Seal a fan unit's flange to a cabinet wall round its 177 mm square cut-out, IP54, at −10 to 55 °C.

All positions are from the unit's centre. The seat behind the flange is a recess 196.4 mm square with 3.5 mm corners. Inside it stands a tray 176 mm square. The wall comes to rest 1.75 to 2.25 mm from the seat, or 1.4 mm if screwed. Clips hold the unit, so the seal may push with 95 N at most.

Sixteen bearers, 6 × 4 mm and 1.4 mm high, stand on the seat and must touch the wall when the unit is screwed. Their centres lie 93 mm out along each side, 4.5 and 88 mm either way from its middle. The 4.5 mm screw holes are between the pairs, on a 185 mm square.

Four pockets open through the flange above and below the tray. They are 20 mm wide, centred at x ±60.5, and start at y ±84.3. These must be closed too. Quantity: 20,000 a year.

Soft self-adhesive EPDM foam, 3 mm thick, is squeezed by 25 to 42% on the clips and 53% under screws. At 30% it gives about 10 kPa. Roughly 6,600 mm² of the frame lie on the wall, so that is 66 N. I estimate 90 N at 42%, close to the limit, so the foam must not be a harder grade.

It is die-cut as one frame, 196 mm square outside, with no joint to leak. Four tabs reach inward to plug the pockets. They are 0.8 mm longer and wider than the pockets, so they press on the walls.

Eight slots let the bearers through, each taking in two bearers and most of the screw hole between them. Foam 3 mm wide stays on both sides of every slot, so a screw hole is sealed off all round, and the strips are wide enough to cut and handle.

CAD program (build123d, mm):

```python
"""Gasket."""

from build123d import *

EDGE_R = 0.6
HOLE_SQUARE = 185
BEARER_X, BEARER_Y, BEARER_L, BEARER_W = 4.5, 93, 6, 4  # two beside each hole bear the screw's pull on the wall
TRAY = 176
CLIP_X = 60.5
NOTCH_W = 20
NOTCH_IN = 84.3
GASKET, GASKET_T, GASKET_R = 196, 3, 3.5
PLUG_SQUEEZE = 0.8  # four tabs of the gasket plug the clips' pockets behind the notches


def gasket_cutouts():
    """The outlines of the window, with its four plugs, and of the slots round the screws' bearers."""
    edge, tip, half = TRAY / 2, NOTCH_IN - PLUG_SQUEEZE, (NOTCH_W + PLUG_SQUEEZE) / 2
    top = [(edge, edge)]
    for x in (CLIP_X, -CLIP_X):
        top += [(x + half, edge), (x + half, tip), (x - half, tip), (x - half, edge)]
    top.append((-edge, edge))
    inner, outer, reach = BEARER_Y - BEARER_W / 2, BEARER_Y + BEARER_W / 2, BEARER_X + BEARER_L / 2
    end = HOLE_SQUARE / 2 - reach
    middle = [(reach, inner), (reach, outer), (-reach, outer), (-reach, inner)]
    corner = [(inner, inner), (inner, end), (outer, end), (outer, outer), (end, outer), (end, inner)]
    slots = [[tuple(Vector(point).rotate(Axis.Z, turn))[:2] for point in slot] for slot in (middle, corner) for turn in range(0, 360, 90)]
    return [top + [(-x, -y) for x, y in top], *slots]


with BuildPart() as gasket:
    with BuildSketch(mode=Mode.PRIVATE) as cutouts:
        for outline in gasket_cutouts():
            Polygon(*outline, align=None)
        fillet(cutouts.vertices(), EDGE_R)
    with BuildSketch():
        RectangleRounded(GASKET, GASKET, GASKET_R)
        add(cutouts.sketch, mode=Mode.SUBTRACT)
    extrude(amount=GASKET_T)

result = gasket.part
```
